The forearm of a robot's arm changes from a 30 mm tube to a larger one, and needs a joint between them. The larger tube is 35 mm outside and bored to 32.4 mm for 28.5 mm from its end. Measured from that end into the larger tube, the thin tube reaches 28 mm, and three M3 screws, 120° apart, pass the outer wall at 14 mm and have their threads in the thin tube. With 2 kg in the gripper the joint bends with about 15 N m. Cables loop past it outside, in rain and dust. Thirty robots are built a year.

Between a 30 mm tube and a 32.4 mm bore there is room for a wall of just over 1 mm. A turned 6061 sleeve fills it: bored 30.05 mm and 32.35 mm outside, which leaves 1.15 mm of wall and a thin gap for adhesive on both sides.

The sleeve reaches 28 mm into the larger tube, nearly the whole bored length. The longer the overlap, the smaller the pair of forces that carries the 15 N m. Three 3.4 mm holes let the screws through to the thin tube, so they pin all three parts if the bond fails.

Outside the joint a shoulder, 37 mm across and 10 mm long, stops the larger tube and covers its cut edge. Its free end has a 2 mm chamfer, so that a passing cable doesn't catch. Beside the larger tube the shoulder stands 1 mm proud of that tube, and a sharp edge there would catch and chafe a cable that slides the other way. A 1 mm chamfer brings this edge down flush with the tube; one of 0.5 mm would still leave a step of 0.5 mm.

The part in build123d (millimetres):

```python
"""Collar. z = 0 is the shoulder's free end; the larger tube's end lies at z = 10."""

from build123d import *

FIT = 0.05  # comes off a spigot that slides in, or is added to the bore round a tube
LEAD = 0.5  # lead-in chamfer
CLEAR = {2: 2.4, 2.5: 2.9, 3: 3.4, 4: 4.5, 5: 5.5}
TUBE_D = 35
TUBE_SEAT = 32.4
THIN_TUBE_D = 30
COLLAR_Z = 196
UNDER = (Align.CENTER, Align.CENTER, Align.MAX)


def up(z):
    return Pos(0, 0, z)


def radial(angles, d, z):
    return [Rot(0, 0, a) * Pos(d / 2, 0, z) * Rot(0, 90, 0) for a in angles]


def within(frames, places, lift=0):
    return [frame * place * up(lift) for frame in frames for place in places]


THIRDS = (0, 120, 240)


def tube_screws(z, turn=90):
    return radial([a + turn for a in THIRDS], TUBE_D, z)


COLLAR_SCREWS = tube_screws(COLLAR_Z + 24)


def holes(places, d, depth, above=0):
    with Locations(*[place * up(above) for place in places]):
        Cylinder(d / 2, depth + above, align=UNDER, mode=Mode.SUBTRACT)


def broken(profile):
    """The corners (d, z) of a turned profile; a third number chamfers that corner."""
    corners = []
    for k, (d, z, *size) in enumerate(profile):
        here = Vector(d / 2, z)
        for other in (profile[k - 1], profile[(k + 1) % len(profile)]) if size else ():
            corners.append(here + (Vector(other[0] / 2, other[1]) - here).normalized() * size[0])
        if not size:
            corners.append(here)
    return [(c.X, c.Y) for c in corners]


def turned(profile, mode=Mode.ADD):
    with BuildSketch(Plane.XZ) as section:
        with BuildLine():
            Polyline(*broken(profile), close=True)
        make_face()
    revolve(section.sketch, Axis.Z, mode=mode)


COLLAR = [(THIN_TUBE_D + FIT, 0, LEAD), (37, 0, 2), (37, 10, 1), (TUBE_SEAT - FIT, 10), (TUBE_SEAT - FIT, 38, 0.3), (THIN_TUBE_D + FIT, 38)]

with BuildPart() as collar:
    turned(COLLAR)
    holes(within([up(-COLLAR_Z)], COLLAR_SCREWS), CLEAR[3], 6)

result = collar.part
```
